Between a worm and a planetary stage, one part must take the worm's drive at 36 to 1 and pass it on as a 12-tooth sun gear. It turns at 200 rpm on a fixed 3 mm steel pin, in grease. Heights along the pin count from the planet carrier's face: three 12-tooth planets of module 0.6 stand from 0.15 to 5.15 mm on a radius of 7.2 mm; a loose ring with a 9 mm bore lies above them from 5.5 to 6.5 mm; the worm's axis crosses at 10.5 mm, 12 mm from the pin; and a fixed stop waits at 12.95 mm. The brass worm is single start, right hand, module 0.5, with a pitch diameter of 6 mm, and is put in sideways, along the pin, after this part. Peak torque is 0.18 N m; 100,000 a year.

At the peak the worm pushes on the 9 mm pitch radius with 0.18 / 0.009 = 20 N, which suits acetal running against a metal worm. Wheel and sun are one moulding, so no joint has to carry the torque.

The worm's lead angle is atan(0.5 / 6) = 4.8 degrees, and the 36 teeth have the same helix. The rim is cylindrical, not hollowed round the worm, so the worm can slide in along the pin. The price is a small contact area. The rim is moulded plain and its teeth are hobbed afterwards, true to the bore.

The sun is 6.5 mm long, with a bevelled end that finds its way between the planets. An 11 mm shoulder above it keeps the loose ring down with 0.2 mm of play. The rim is 4.4 mm wide, and a recess in its top face thins the web. The bore tapers from 3.4 to about 3.1 mm for the mould pin.

The part in build123d (millimetres):

```python
"""Worm wheel. Z runs along the pin, and the planet carrier's face lies at z = 16."""

import math
from build123d import *

DRAFT = 1.0
RIB_DRAFT = 0.6
PIN_BORE = 3.2
PRESSURE_ANGLE, TOOTH_THINNING, TOOTH_LEAD_IN = 20, 0.06, 0.55
GEAR_M = 0.6
SUN_TEETH = 12
WORM_M = 0.5
WORM_WHEEL_TEETH = 36
WORM_PITCH_D = 6
WORM_ANGLE = math.degrees(math.atan(WORM_M / WORM_PITCH_D))  # its lead angle, and the wheel's helix
PLANET_Z = 16
RING_TOP = 21.5
SPACER_T, WORM_WHEEL_Z, WORM_WHEEL_W, WORM_WEB_DEEP, GEAR_ROOF_Z = 1, 24.3, 4.4, 2.6, 29.4


def polar(radius, degrees, centre=(0, 0)):
    return centre[0] + radius * math.cos(math.radians(degrees)), centre[1] + radius * math.sin(math.radians(degrees))


def lean(height, degrees):
    """How far a drafted wall moves in over that height."""
    return height * math.tan(math.radians(degrees))


def circles(diameter, spots=((0, 0),)):
    with BuildSketch() as sketch:
        with Locations(*spots):
            Circle(diameter / 2)
    return sketch.sketch


def profile(points):
    """A closed outline through (x, y) or (x, y, corner radius)."""
    with BuildSketch() as sketch:
        with BuildLine():
            Polyline(*[p[:2] for p in points], close=True)
        make_face()
        for x, y, radius in [p for p in points if len(p) == 3]:
            fillet(sketch.vertices().sort_by_distance((x, y, 0))[0], radius)
    return sketch.sketch


def drafted(sketch, z0, z1, draft=DRAFT, mode=Mode.ADD):
    """Extrudes a plan sketch from z0 to z1, narrowing on the way."""
    faces = [face if face.normal_at().Z > 0 else -face for face in sketch.faces()]
    body = extrude(faces, amount=abs(z1 - z0), taper=draft, mode=Mode.PRIVATE)
    body = Pos(0, 0, z0) * (body if z1 > z0 else body.mirror(Plane.XY))
    if mode != Mode.PRIVATE:
        add(body, mode=mode)
    return body


def straight(sketch, z0, z1, mode=Mode.ADD):
    return extrude(Pos(0, 0, z0) * sketch, amount=z1 - z0, dir=(0, 0, 1), mode=mode)


def holes(spots, diameter, z0, z1):
    straight(circles(diameter, spots), z0, z1, Mode.SUBTRACT)


def turned(points, mode=Mode.ADD):
    """Revolves an outline of (radius, z) about Z."""
    return revolve(Plane.XZ * profile(points), Axis.Z, mode=mode)


def pilots(spots, diameter, mouth, floor):
    """Cored holes with a lead-in at the mouth, and draft."""
    r, way = diameter / 2, math.copysign(1, floor - mouth)
    pin = turned([(0, mouth), (r + 0.35, mouth), (r, mouth + 0.4 * way), (r - lean(abs(floor - mouth), RIB_DRAFT), floor), (0, floor)], Mode.PRIVATE)
    add([Pos(x, y) * pin for x, y in spots], mode=Mode.SUBTRACT)


def tooth_lead_in(module, teeth, z0, z1, both=False):
    """Bevels the lower end of a wheel's teeth, or both ends, so that they slide into mesh."""
    tip, bevel = module * (teeth / 2 + 1), TOOTH_LEAD_IN
    turned([(0, z0), (tip - bevel, z0), (tip, z0 + bevel), *([(tip, z1 - bevel), (tip - bevel, z1)] if both else [(tip, z1)]), (0, z1)], Mode.INTERSECT)


def gear(module, teeth, addendum=0.9, dedendum=1.25, thinning=TOOTH_THINNING, turn=0):
    """An involute wheel with a tooth at the angle turn."""
    pitch_r, alpha = module * teeth / 2, math.radians(PRESSURE_ANGLE)
    base_r, tip_r, root_r = pitch_r * math.cos(alpha), pitch_r + addendum * module, pitch_r - dedendum * module
    involute = lambda angle: math.tan(angle) - angle
    half = lambda r: math.degrees((math.pi * module / 2 - thinning) / (2 * pitch_r) + involute(alpha) - involute(math.acos(min(1, base_r / r))))
    start_r = max(base_r, root_r)
    radii = (start_r, (start_r + tip_r) / 2, tip_r)
    with BuildSketch() as sketch:
        with BuildLine():
            for middle in (turn + 360 * k / teeth for k in range(teeth)):
                for side in (-1, 1):
                    ThreePointArc(*[polar(r, middle + side * half(r)) for r in radii])
                    if root_r < base_r:
                        Line(polar(root_r, middle + side * half(base_r)), polar(base_r, middle + side * half(base_r)))
                Line(polar(tip_r, middle - half(tip_r)), polar(tip_r, middle + half(tip_r)))
                Line(polar(root_r, middle + half(start_r)), polar(root_r, middle + 360 / teeth - half(start_r)))
        make_face()
    return sketch.sketch


def worm_wheel_blank():
    """The moulding: sun, web and a plain rim."""
    shoulder, top = RING_TOP + SPACER_T + 0.2, WORM_WHEEL_Z + WORM_WHEEL_W
    with BuildPart() as blank:
        straight(gear(GEAR_M, SUN_TEETH), PLANET_Z + 0.2, shoulder)
        tooth_lead_in(GEAR_M, SUN_TEETH, PLANET_Z + 0.2, shoulder)
        straight(circles(11), shoulder, WORM_WHEEL_Z)
        straight(circles(WORM_M * (WORM_WHEEL_TEETH + 2)), WORM_WHEEL_Z, top)
        straight(circles(13.4), top - WORM_WEB_DEEP, top, Mode.SUBTRACT)
        drafted(circles(6.4), top - WORM_WEB_DEEP, top)
        pilots([(0, 0)], PIN_BORE + 0.2, PLANET_Z + 0.2, GEAR_ROOF_Z)
    return blank.part


pitch_r = WORM_M * WORM_WHEEL_TEETH / 2
twist = math.degrees(lean(WORM_WHEEL_W, WORM_ANGLE) / pitch_r)
teeth = Pos(0, 0, WORM_WHEEL_Z) * gear(WORM_M, WORM_WHEEL_TEETH, 1, turn=-twist / 2)
rim = Solid.extrude_linear_with_rotation(teeth.face(), (0, 0, WORM_WHEEL_Z), (0, 0, WORM_WHEEL_W), twist)
with BuildPart() as wheel:  # right-handed helical teeth that match the worm's lead
    add(rim)
    holes([(0, 0)], 2 * pitch_r - 3, WORM_WHEEL_Z, GEAR_ROOF_Z)
    add(worm_wheel_blank() & straight(circles(2 * pitch_r - 2), PLANET_Z, GEAR_ROOF_Z, Mode.PRIVATE))

result = wheel.part
```
